- A pale trim ring that finishes the outside of a mower's drive wheel and keeps the wheel's cover disc on.
- Measured from the axle line and the wheel's middle plane, z outward, in mm.
- Cover disc: radius 78.3, outer face at z 16.5. Five scoops leave five flat lands between them, 72 degrees apart, about 30 degrees wide, reaching in to radius 63.
- Wheel: ten catches, each 8 wide, on a wall of radius 77.5. Their flat faces reach radius 78.9 at z 11.4, or 79.0 at the corners, and taper to 77.9 at z 13.3. Outside them is an open groove with its floor at z 4.2; its outer wall widens from radius 81.3 there to 81.8 at z 16.
- Room outward: to z 22.
- No load but twigs, hosing and sun. It goes on by hand, without tools.
- Two per mower, 40,000 a year.

Sun and a visible face suggest ASA, injection moulded in its colour.

The ring lies on the cover from radius 75 outward and has a skirt that enters the wheel's groove. The skirt is 1.3 mm thick at its foot and ends at z 9. Inside it a bead of radius 78.4 passes the catches, which reach 79.0 at their corners, so the skirt must give by 0.6 mm to snap in. Its foot then swings out by nearly 0.8 mm. The groove's wall has a radius of 81.5 there, so a foot of radius 81 would strike it after 0.5 mm. The foot's radius is therefore 80.6, which leaves it 0.9 mm.

The bead is an undercut on the mould's core. Slides inside a ring would be dear, so the bead has a ramp on both sides. Once the cavity has opened, the skirt springs out by 0.8 mm in 79, or 1%, and strips off.

Five tabs reach in to radius 64.5 over the cover's flat lands and leave the scoops open. Each has a shallow recess, 1.1 mm deep. Without a key, twigs could turn the ring until the tabs cover the scoops. So two ribs stand under its band, 2 mm wide and 0.5 mm deep, from radius 75.5 to 77 and 18 degrees to each side of one tab's middle: they drop into the scoops beside that land, which are 0.6 mm deep there. The whole ring stands only 2.5 mm proud of the cover, so twigs find little to catch.

The part in CadQuery (millimetres):

```python
"""Wheel ring. Its bead has a ramp on both sides: with the cavity gone, the skirt springs out by 1% and strips off the core."""

import math
import cadquery as cq

DRAFT = 1
WHEEL_HALF = 19
CAP_Z = 16.5
CATCH_Z = 11.4
RING_FOOT = 9
SCOOPS = 5


def tan(degrees):
    return math.tan(math.radians(degrees))


def offset_corners(corners, inset):
    """The outline (convex, counterclockwise) moved inward."""
    points = [cq.Vector(x, y, 0) for x, y, _ in corners]
    out = []
    for k, (point, corner) in enumerate(zip(points, corners)):
        come, go = (point - points[k - 1]).normalized(), (points[(k + 1) % len(points)] - point).normalized()
        moved = point + (go - come) * (inset / come.cross(go).z)
        out.append((moved.x, moved.y, corner[2] and max(corner[2] - inset, 0.4)))
    return out


def rounded(corners, z=0):
    """The closed wire of an outline, with its corner radii."""
    points = [cq.Vector(x, y, z) for x, y, _ in corners]
    turns = []
    for k, (point, corner) in enumerate(zip(points, corners)):
        back, on = (points[k - 1] - point).normalized(), (points[(k + 1) % len(points)] - point).normalized()
        half = back.getAngle(on) / 2
        leg, rise = corner[2] / math.tan(half), corner[2] * (1 / math.sin(half) - 1)
        turns.append((point + back * leg, point + (back + on).normalized() * rise, point + on * leg, corner[2]))
    edges = []
    for (start, middle, end, radius), following in zip(turns, turns[1:] + turns[:1]):
        if radius:
            edges.append(cq.Edge.makeThreePointArc(start, middle, end))
        edges.append(cq.Edge.makeLine(end, following[0]))
    return cq.Wire.assembleEdges(edges)


def prism(corners, z0, z1, draft=DRAFT):
    """An outline drawn from z0 to z1, narrowing by the draft on its way."""
    narrowed = offset_corners(corners, abs(z1 - z0) * tan(draft))
    return cq.Workplane(obj=cq.Solid.makeLoft([rounded(corners, z0), rounded(narrowed, z1)], True))


def turn(body, angle):
    """A body turned about the wheel's axis."""
    return body.rotate((0, 0, 0), (0, 0, 1), angle)


bead = CATCH_Z - 0.55
ring = (
    cq.Workplane("XZ")
    .polyline([(75, CAP_Z), (79.1, CAP_Z), (79.2, bead + 0.8), (78.4, bead), (78.4, bead - 0.4), (79.3, RING_FOOT), (80.6, RING_FOOT),
               (80.5, WHEEL_HALF - 0.7), (79.9, WHEEL_HALF), (75.8, WHEEL_HALF)])
    .close()
    .revolve(360, (0, 0, 0), (0, 1, 0))
)

tab = prism([(64.5, -11, 2), (77.5, -19.2, 0), (77.5, 19.2, 0), (64.5, 11, 2)], CAP_Z, WHEEL_HALF, draft=15)
pocket = prism([(67.5, -9, 1), (74.5, -13.5, 1), (74.5, 13.5, 1), (67.5, 9, 1)], WHEEL_HALF + 0.2, WHEEL_HALF - 1.1, draft=35)
for k in range(SCOOPS):
    angle = 21 + k * 360 / SCOOPS
    ring = ring.union(turn(tab, angle)).cut(turn(pocket, angle))

rib = prism([(75.5, -1, 0), (77, -1, 0), (77, 1, 0), (75.5, 1, 0)], CAP_Z + 0.5, CAP_Z - 0.5)
for angle in (21 - 18, 21 + 18):  # two ribs key the ring: they drop into the scoops beside one tab's land
    ring = ring.union(turn(rib, angle))

result = ring
```
